One frame carries each side of a tracked toy car: two wheels, a gear train and an outer pod. Datum: midway between axles, y from the car's centre plane, z up, mm.

- Body: grips it at y 42 to 44.2 in 16.2 seats at x −51.5, 0, 51.5, the middle one round, the others 0.7 longer along x; slots for the shaft's and pin's bosses at x −31.5 and −19.5, 8 and 5 high and also 0.7 longer; stops behind it at y 36.5.
- Wheels: bore 13.3, y 47 to 66.3, x ±51.5; inner thrust washers start at y 45.7.
- Gear guard: bore 13.32, x −51.5, y 41.6 to 45.7; its 16 hub lies in the body's seat, and a 7.8 hole at x −31.5 takes the shaft's bearing boss.
- Pod: 9.4 spigots at x −51.5, 0, 51.5, ending at y 58.8, 44, 58.8, screwed 2.3 × 8; its back at y 68.1.
- Output shaft: x −31.5, journal 4.5, gear 18.7 across.
- Fixed 2 mm gear pin: x −19.5, ends y 43.
- Gear cover: y 31.6, x −45 to 12.5, z ±12.5; screws (−41.5, ±9), (9, 0); dowels (9, 9), (−24.5, −10).

Landing: 330 N at y 56. Pod pull: 90 N. Yearly: 100,000.

The landing load decides the posts. At the middle of the body's seat, y 43.1, 330 N has a lever of 12.9 mm. The drive post there is 13.4 mm outside and 9.7 mm inside, which gives about 25 MPa. Nylon carries that and also makes a greased bearing for the wheels, so posts, bar and half the gear case are one PA6 moulding.

The posts are hollow, which keeps their walls thin enough to mould and leaves 10 mm sockets for the pod's spigots. A screw boss stands under each socket. Two posts have 16 mm collars for the body's seats; the one at x −51.5 has a 13.4 mm root instead, so the guard presses on.

The bar is 17 mm high and 5 mm deep, with 1.6 mm walls and two diagonal ribs in its open front part. The shaft's bearing is bored 4.6 mm and is 5.2 mm long. The gear pin presses into a 1.96 mm bore.

The part in CadQuery (millimetres):

```python
"""Side frame. The outer half of a gear case, on a bar that carries two wheel posts and the pod's centre post.
z = 0 is the bar's outer face, at the brief's y 41.6, and z points outward; y here is the brief's z on the car's right side.
The left frame is the same part turned over about x."""

from math import atan2, copysign, degrees, hypot, radians, tan
import cadquery as cq

WALL = 1.6
RIB = 1.2
DRAFT = 1
CORE_DRAFT = 0.5  # bores, posts and ribs
LEAD_IN = 0.4
ROOT_ROUND = 0.4  # inside corners
CASE_SCREW = (2.6, 8, 2.1, 2.9, 5.4)
POD_SCREW = (2.3, 8, 1.85, 2.9, 4.8)
TIP_ROOM = 1  # pilot hole beyond a screw's tip
WHEELBASE = 103
AXLE_X = WHEELBASE / 2
TRACK_Y = 56  # middle of each belt
HUB_START = -9
WASHER = 1
END_FLOAT = 0.3
POD_Y = 68
POD_WALL = 1.7
RIM = (83.3, 32, 3.4)
WELL_D, WELL_PLAY = 9.4, 0.6
END_WELL_Y = 58.8
CENTRE_WELL_Y = 44
PLATE_Y = POD_Y + RIM[2] - POD_WALL - WALL
WELLS = ((-AXLE_X, END_WELL_Y), (0, CENTRE_WELL_Y), (AXLE_X, END_WELL_Y))
SECOND = (0.5, 12, 36)
THIRD = (0.8, 12, 38)
SHAFT_X = -AXLE_X + THIRD[0] * (THIRD[1] + THIRD[2]) / 2
PIN_X = SHAFT_X + SECOND[0] * (SECOND[1] + SECOND[2]) / 2
GEAR_PLAY, GEAR_PRESS = 0.1, 0.04  # on the diameter, for all that sets a centre distance
RUN = 0.2  # other play on the diameter
SHAFT_GEAR_Y = 31.8
SHAFT_GEAR_LENGTH = 8
OUTPUT_PINION_Y = 46.3
OUTER_JOURNAL = 4.5
SHAFT_COLLAR_D = 6
SHAFT_COLLAR = 0.8
SHAFT_COLLAR_Y = SHAFT_GEAR_Y + SHAFT_GEAR_LENGTH
PIN_D = 2
PIN_LENGTH = 16
PIN_Y = 27
PIN_PLAY = 0.15
FRAME_Y, COVER_Y = 41.6, 31.6
BAR_R, BAR_DEPTH, BRACES, BRACE_PITCH = 8.5, 5, 2, 16
CASE_REAR, CASE_FRONT, CASE_HALF, CASE_CORNER = -45, 12.5, 12.5, 3.5
CASE_SCREWS = ((-41.5, 9), (-41.5, -9), (9, 0))
DOWELS = ((9, 9), (-24.5, -10))
DOWEL_D = 1.8
DOWEL_BOSS = 4.2
POST_D, POST_BORE, COLLAR_D = 13, 9.8, 16
COLLAR_Y = TRACK_Y + HUB_START - END_FLOAT - WASHER
OUTER_BOSS = 7.6
PIN_BOSS = 4.6
GUARD_SEAT = 13.4


def lean(height, angle):
    """How far a drafted face moves over its height."""
    return abs(height) * tan(radians(angle))


def turned(*corners):
    """A round body about z, from the (radius, z) corners of its section."""
    return cq.Workplane("XZ").polyline(corners).close().revolve(360, (0, 0, 0), (0, 1, 0))


def peg(d, start, end, draft=CORE_DRAFT):
    """A round of diameter d at start that narrows toward end; a negative draft widens it."""
    return turned((0, start), (d / 2, start), (d / 2 - lean(end - start, draft), end), (0, end))


def cored(d, start, end, draft=CORE_DRAFT):
    """A hole of diameter d, with a lead-in at its mouth (start); bearings and seats have no draft."""
    throat = start + copysign(LEAD_IN, end - start)
    return turned((0, start), (d / 2 + LEAD_IN, start), (d / 2, throat), (d / 2 - lean(end - throat, draft), end), (0, end))


def pad(length, width, corner, start, end, draft=DRAFT):
    """A rounded block of that size at start that narrows toward end; a negative draft widens it."""
    sections = []
    for z, less in ((start, 0), (end, lean(end - start, draft))):
        section = cq.Sketch().rect(length - 2 * less, width - 2 * less).vertices().fillet(max(corner - less, 0.2))
        sections.append(section.moved(cq.Location(cq.Vector(0, 0, z))))
    return cq.Workplane("XY").placeSketch(*sections).loft(ruled=True)


def slot(r, start, draft):
    """A bar-long slot of radius r at start that narrows over the bar's depth; a negative draft widens it."""
    end_r = r - lean(BAR_DEPTH, draft)
    return (
        cq.Workplane("XY", origin=(0, 0, start))
        .slot2D(WHEELBASE + 2 * r, 2 * r)
        .workplane(offset=-BAR_DEPTH)
        .slot2D(WHEELBASE + 2 * end_r, 2 * end_r)
        .loft(ruled=True)
    )


def rib(length, start, end, thickness=RIB):
    """A rib along y, of that length and thickness at its free edge (start), drafted toward its root (end)."""
    more = 2 * lean(end - start, CORE_DRAFT)
    return (
        cq.Workplane("XY", origin=(0, 0, start))
        .rect(thickness, length)
        .workplane(offset=end - start)
        .rect(thickness + more, length + more)
        .loft(ruled=True)
    )


def level(body, height):
    """The edges that lie at this height."""
    return body.edges().filter(lambda e: abs(e.Center().z - height) < 0.01)


def post(end_y, guarded):
    """A hollow post with its collar, or with the seat for a gear guard. A pod's well plugs into its end and is screwed to the boss under the socket."""
    _, length, pilot, _, boss = POD_SCREW
    collar, top, seat = COLLAR_Y - FRAME_Y, PLATE_Y - FRAME_Y, end_y - FRAME_Y
    foot, socket = seat - (length - WALL + TIP_ROOM), (WELL_D + WELL_PLAY) / 2
    tip = POST_D / 2 - lean(top - collar, CORE_DRAFT)
    root = (GUARD_SEAT if guarded else COLLAR_D) / 2
    return turned(
        (POST_BORE / 2, 0), (root, 0), (root - lean(collar, CORE_DRAFT), collar), (POST_D / 2, collar),
        (tip, top - LEAD_IN), (tip - LEAD_IN, top), (socket + LEAD_IN / 2, top), (socket, top - LEAD_IN),
        (socket - lean(top - seat, CORE_DRAFT), seat), (pilot / 2 + LEAD_IN, seat), (pilot / 2, seat - LEAD_IN), (pilot / 2 - lean(seat - foot, CORE_DRAFT), foot),
        (boss / 2, foot), (boss / 2 + lean(seat - WALL - foot, DRAFT), seat - WALL), (POST_BORE / 2 - lean(seat - WALL, DRAFT), seat - WALL))


_, length, pilot, _, boss = CASE_SCREW
rim, case_x, case_length = COVER_Y - FRAME_Y, (CASE_REAR + CASE_FRONT) / 2, CASE_FRONT - CASE_REAR
pin_end, bearing = PIN_Y + PIN_LENGTH - FRAME_Y, (SHAFT_COLLAR_Y + SHAFT_COLLAR + RUN - FRAME_Y, OUTPUT_PINION_Y - END_FLOAT - FRAME_Y)
brace = (BRACE_PITCH, 2 * BAR_R - 3 * WALL)

# bar and case
frame = (
    slot(BAR_R, 0, DRAFT)
    .cut(slot(BAR_R - WALL, -WALL, -DRAFT))
    .union(pad(case_length, 2 * CASE_HALF, CASE_CORNER, 0, rim, CORE_DRAFT).translate((case_x, 0, 0)))
    .cut(pad(case_length - 2 * WALL, 2 * (CASE_HALF - WALL), CASE_CORNER - WALL, -WALL, rim, -CORE_DRAFT).translate((case_x, 0, 0)))
)
frame = level(frame, -WALL).fillet(ROOT_ROUND)

# braces
for k in range(BRACES):
    angle = (-1) ** k * degrees(atan2(*brace))
    x = CASE_FRONT + (k + 0.5) * BRACE_PITCH - WALL / 2
    frame = frame.union(rib(hypot(*brace) + RIB, LEAD_IN - BAR_DEPTH, -WALL).rotate((0, 0, 0), (0, 0, 1), angle).translate((x, 0, 0)))

# case screws and dowels
for x, y in CASE_SCREWS:
    frame = frame.union(peg(boss, rim, -WALL, -CORE_DRAFT).translate((x, y, 0)))
    frame = frame.cut(cored(pilot, rim, rim + length - WALL + TIP_ROOM).translate((x, y, 0)))
for x, y in DOWELS:
    frame = frame.union(peg(DOWEL_BOSS, rim, -WALL, -CORE_DRAFT).translate((x, y, 0)))
    frame = frame.cut(cored(DOWEL_D + PIN_PLAY, rim, -WALL - LEAD_IN).translate((x, y, 0)))

# posts
for x, end_y in WELLS:
    frame = frame.cut(peg(POST_BORE, 0, -WALL, -DRAFT).translate((x, 0, 0)))
    frame = frame.union(post(end_y, x < 0).translate((x, 0, 0)))

# shaft bearing and gear pin
frame = (
    frame.union(peg(OUTER_BOSS, 0, bearing[1]).translate((SHAFT_X, 0, 0)))
    .cut(peg(SHAFT_COLLAR_D + 2 * RUN, -WALL, bearing[0]).translate((SHAFT_X, 0, 0)))
    .cut(cored(OUTER_JOURNAL + GEAR_PLAY, *bearing, 0).translate((SHAFT_X, 0, 0)))
    .union(peg(PIN_BOSS, 0, pin_end + RIB).translate((PIN_X, 0, 0)))
    .cut(cored(PIN_D - GEAR_PRESS, -WALL, pin_end, 0).translate((PIN_X, 0, 0)))
)

# roots of the posts and bosses on the outer face
root_diameters = (GUARD_SEAT, COLLAR_D, OUTER_BOSS, PIN_BOSS)
result = (
    level(frame, 0)
    .filter(lambda e: e.geomType() == "CIRCLE" and any(abs(2 * e.radius() - d) < 0.01 for d in root_diameters))
    .fillet(ROOT_ROUND)
)
```
